An upright motor on a roof-cleaning head drives a shaft that runs down inside a hollow column. This part carries the motor on the deck.
- Motor: IEC 71 B14 face, 70 mm spigot 2.5 mm high, four M6 threads on 85 mm, shaft 14 × 30 mm. It weighs 6 kg, its body has a 69 mm radius, and its peak torque is 5.9 N m.
- A 30 mm coupling hub on the motor shaft has jaws that reach 11.5 mm past the shaft's end. Its mate, also 30 mm, comes up from below.
- Deck: 4 mm steel, 130 mm wide, with a 38 mm hole on the axis and M8 nuts underneath at (±55, ±52.5).
- Motor and base are joined on the bench and lowered together; the M8 screws then go in from above.
- Rain must not enter the column.
- 150 a year.

The coupling sets the height: shaft and jaws reach 30 + 11.5 = 41.5 mm below the motor's face, so a 42 mm base keeps them above the deck. I mill it from a block of 6061.

The motor sits in a 70 mm recess. Its M6 screws come from below, in counterbores 20 mm deep. The M8 screws stand in four bosses 76 mm from the axis, so a 6 mm key passes beside the motor's body. Webs join the bosses to the 120 mm neck.

A 37.5 mm pilot centres the base in the deck's hole. The bore through it is 33 mm with a chamfered mouth, and steers the lower hub to its mate. Above a 6 mm floor it opens to 66 mm round the coupling.

The underside has a groove 1.5 mm deep for a 48 × 2 O-ring, which is squeezed by a quarter. It lies inside the M6 counterbores, so water in those cannot creep under the foot to the column. The motor's face seats metal to metal, so that joint needs a spray test.

The model, in CadQuery:

```python
"""Motor base."""

import math
import cadquery as cq

SIDES = (-1, 1)  # left, right
CLEAR = {4: 4.5, 5: 5.5, 6: 6.6, 8: 9}
LEAD_IN = 0.5
BASE_SIZE, BASE_BOLTS = (130, 126), (110, 105)  # spread along the deck so that the screws and their key pass the motor
BASE_T, BASE_R, BASE_H, NECK_D, NECK_STEP = 15, 3, 42, 120, (114, 2)
BOSS_D, BOSS_H, BOSS_SEAT, BOSS_BORE, BOSS_WEB = 19, 33, 28, 14, 4.5  # bosses are webbed to the neck
PILOT_D = 37.5
PILOT_H = 3
BASE_BORE, BASE_LEAD, BASE_FLOOR, BASE_POCKET = 33, 1, 6, 66  # the bore steers the drive shaft's hub toward the motor's
BASE_RING, BASE_GROOVE = (48, 2), (3, 1.5)  # the O-ring keeps rain out of the column: bore, cord; width, depth
B14_SPIGOT = 70
B14_BOLTS = 85
B14_SEAT, B14_GRIP, B14_BORE = 4, 22, 11


def grid(w, h):
    return [(i * w / 2, j * h / 2) for i in SIDES for j in SIDES]


def bored(*bores):
    """A flat-bottomed stepped bore down from z = 0, with a lead-in at each step."""
    line, z = [(0, 0)], 0
    for d, depth in bores:
        line, z = line + [(d / 2 + LEAD_IN, z), (d / 2, z - LEAD_IN), (d / 2, -depth)], -depth
    return cq.Workplane("XZ").polyline(line + [(0, z)]).close().revolve(360, (0, 0), (0, 1))


def face_groove(ring, size):
    """An O-ring's groove in a face that looks down from z = 0."""
    middle, (width, depth) = sum(ring) / 2, size
    return cq.Workplane("XY").circle(middle + width / 2).circle(middle - width / 2).extrude(depth)


DECK_BOLTS = grid(*BASE_BOLTS)


def base_crown():
    """The neck with its four screw bosses."""
    reach, neck, boss = math.hypot(*BASE_BOLTS) / 2, NECK_D / 2 + BOSS_WEB, BOSS_D / 2 + BOSS_WEB
    along = (reach**2 + neck**2 - boss**2) / (2 * reach)
    across = math.sqrt(neck**2 - along**2)
    # where the web's arcs run into the neck and into the boss
    k, m = NECK_D / 2 / neck, BOSS_D / 2 / boss
    neck_x, neck_y = along * k, across * k
    boss_x, boss_y = reach + (along - reach) * m, across * m
    web = (
        cq.Workplane("XY")
        .lineTo(neck_x, -neck_y)
        .threePointArc((along, BOSS_WEB - across), (boss_x, -boss_y))
        .threePointArc((reach + BOSS_D / 2, 0), (boss_x, boss_y))
        .threePointArc((along, across - BOSS_WEB), (neck_x, neck_y))
        .close()
        .extrude(BOSS_H)
    )
    crown = cq.Workplane("XY").circle(NECK_D / 2).extrude(BASE_H - NECK_STEP[1])
    for x, y in DECK_BOLTS:
        crown = crown.union(web.rotate((0, 0, 0), (0, 0, 1), math.degrees(math.atan2(y, x))))
    return crown


base = (
    cq.Workplane("XY")
    .rect(*BASE_SIZE)
    .extrude(BASE_T)
    .edges("|Z")
    .fillet(BASE_R)
    .union(base_crown())
    .union(cq.Workplane("XY").circle(NECK_STEP[0] / 2).extrude(BASE_H))
    .union(cq.Workplane("XY").circle(PILOT_D / 2).extrude(-PILOT_H))
)
base = base.faces("<Z").edges().chamfer(LEAD_IN)
base = base.faces("<Z").workplane(origin=(0, 0, 0)).hole(BASE_BORE)
base = base.faces("<Z").edges(cq.selectors.RadiusNthSelector(0)).chamfer(BASE_LEAD)
base = (
    base.cut(face_groove(BASE_RING, BASE_GROOVE))
    .cut(bored((B14_SPIGOT, B14_SEAT)).translate((0, 0, BASE_H)))
    .cut(cq.Workplane("XY", origin=(0, 0, BASE_FLOOR)).circle(BASE_POCKET / 2).extrude(BASE_H - BASE_FLOOR))
)
base = (
    base.copyWorkplane(cq.Workplane("XY", origin=(0, 0, BOSS_H)))
    .pushPoints(DECK_BOLTS)
    .cboreHole(CLEAR[8], BOSS_BORE, BOSS_H - BOSS_SEAT)
)
base = (
    base.copyWorkplane(cq.Workplane("YX"))
    .polarArray(B14_BOLTS / 2, 45, 360, 4)
    .cboreHole(CLEAR[6], B14_BORE, BASE_H - B14_GRIP)
)

result = base
```
